Two lifting rams, 360 mm apart, push up one end of a pallet robot's platform through this beam. Call the line through the rams the datum. A pallet's runner, 100 mm wide, bears on the platform's top plate along a line 10 mm inboard of it. The platform's side skin is 68 mm outboard. Edge beams, 50 mm high, close the frame, with inner faces 338 mm to each side of the middle; the top plate lies on all of them. Each ram pushes on a steel pad, 10 mm thick, that is welded under the beam; it measures 124 mm across the beam and 90 mm along it, and its middle is 7 mm inboard of the datum. Each ram ends in a 10 mm stud that needs 3 mm of float each way, and its 30 mm washers and 16 mm nut are fitted from above before the top plate goes on. Each end of the beam may carry 3.5 kN when the vehicle brakes. The frame is welded. Sixty beams a year cover it.

The worst case is the load bearing only on the beam's ends, 158 mm beyond the rams: 3.5 kN × 158 mm = 553 N m. A rectangular tube, 150 × 50 × 3 mm in S235, takes this at about 35 MPa even where the holes for a ram cut both its walls. It matches the edge beams' height, welds to them and is sawn to 676 mm. The rams' pads end 10 mm short of its side walls, so the 3 mm lower wall needn't carry a ram's push across its whole width, for which it would be too weak.

The width lets one tube serve both lines. Its outer side lies against the skin and its inner side is 82 mm inboard of the rams, so runner and studs both fall within it.

The nuts sit inside the tube, on its lower wall. A 16 mm hole there gives each stud its float, and a 44 mm hole above it passes washers, nut and socket. The top plate later covers these holes.

The model, in CadQuery:

```python
"""Main beam.

The origin is the middle of its underside, and X points outboard. The line through the rams, the brief's datum, is at x = 7.
"""

import math
import cadquery as cq

SKIN_T = 2
HATCH_L = 860
HATCH_W = 780
BEAM_H = 50
MODULE = 3
PINION_TEETH = 20
IDLER_TEETH = 130
MESH = MODULE * (PINION_TEETH + IDLER_TEETH) / 2
JACK_Y = 180
JACK_X = MESH + math.sqrt(MESH**2 - JACK_Y**2)
STUD_HOLE = 16
TUBE_WALL = 3
MAIN_BEAM_W, ACCESS_D = 150, 44
MAIN_BEAM_X = HATCH_L / 2 - SKIN_T - MAIN_BEAM_W / 2  # under the outer runners of a Euro pallet
PLATFORM_BEAM_Y = HATCH_W / 2 - SKIN_T - BEAM_H / 2
CROSS_BEAM_L = 2 * PLATFORM_BEAM_Y - BEAM_H
SIDES = (1, -1)  # left and right, or front and rear


def rod(d, z0, z1):
    """A round boss or bore about Z."""
    return cq.Workplane("XY", origin=(0, 0, z0)).circle(d / 2).extrude(z1 - z0)


def deck_tube(width, length, wall=TUBE_WALL):
    """A hollow section along Y, standing on z = 0."""
    outer = (
        cq.Workplane("XY")
        .box(width, length, BEAM_H, centered=(True, True, False))
        .edges("|Y")
        .fillet(2 * wall)
    )
    inner = (
        cq.Workplane("XY", origin=(0, 0, wall))
        .box(width - 2 * wall, length, BEAM_H - 2 * wall, centered=(True, True, False))
        .edges("|Y")
        .fillet(wall)
    )
    return outer.cut(inner)


beam = deck_tube(MAIN_BEAM_W, CROSS_BEAM_L)
for s in SIDES:
    jack = (JACK_X - MAIN_BEAM_X, s * JACK_Y, 0)
    beam = beam.cut(rod(ACCESS_D, BEAM_H - TUBE_WALL, BEAM_H).translate(jack))
    beam = beam.cut(rod(STUD_HOLE, 0, TUBE_WALL).translate(jack))

result = beam
```
